Design the closure for the rear end of a tubular grip on a kitchen press. It also holds the loop by which the tool hangs.

- The tube's bore is 17 mm, its wall 0.5 mm.
- The loop is a U of 2.2 mm round wire. Its legs enter the closure's outer face 6 mm either side of the centre, parallel to the tube's axis, and end 2 mm inside that face.
- The loop carries the press, about 2 N, and a careless tug now and then.
- The tube must stay dry inside through years of dishwashing.
- The end is handled, so it must not be sharp.
- Two go into each press, 400,000 a year.

Keeping water out calls for a continuous weld round the rim, and that needs a straight wall lying against the bore. A drawn cup gives one. It is 0.8 mm 304 stainless, 5 mm deep and 17.04 mm across, so it presses in 0.04 mm tight. The outer edge has a 1.2 mm radius and stays outside the tube, which keeps the weld off the curve and the corner off the hand.

The wire passes through two 2.3 mm holes, 12 mm apart. Their outer edges reach 7.15 mm from the centre, just inside the flat's 7.3 mm radius, so they can be pierced after drawing without distorting. With 0.1 mm of play the legs slide in and the gap can still be laser welded. The legs show 1.2 mm beyond the sheet inside, and they are welded there before the cap goes into the tube.

CAD program (CadQuery, mm):

```python
"""Rear cap."""

import cadquery as cq

TUBE_D = 18
TUBE_WALL = 0.5
BORE = TUBE_D - 2 * TUBE_WALL
CAP_T = 0.8
CAP_H = 5
CAP_OUT = 1.2  # the cap's round edge stands out of the tube, so that the rim is welded to the straight skirt
CAP_R = CAP_OUT - CAP_T  # inside, restruck
CAP_FIT = 0.04  # tight in the tube's sized mouth
CAP_D = BORE + CAP_FIT
WIRE_D = 2.2
WIRE_HOLE = WIRE_D + 0.1
LOOP_R = 6  # to the middle of the wire


def cup():
    """The drawn cup, not yet pierced: its outer face on z = 0, its skirt toward +z."""
    r, t = CAP_D / 2, CAP_T
    inside = (
        cq.Workplane("XY", origin=(0, 0, t))
        .circle(r - t)
        .extrude(CAP_H - t)
        .faces("<Z")
        .edges()
        .fillet(CAP_R)
    )
    return (
        cq.Workplane("XY")
        .circle(r)
        .extrude(CAP_H)
        .faces("<Z")
        .edges()
        .fillet(CAP_OUT)
        .cut(inside)
    )


wire_holes = (
    cq.Workplane("XY")
    .pushPoints([(-LOOP_R, 0), (LOOP_R, 0)])
    .circle(WIRE_HOLE / 2)
    .extrude(CAP_H)
)

result = cup().cut(wire_holes)
```
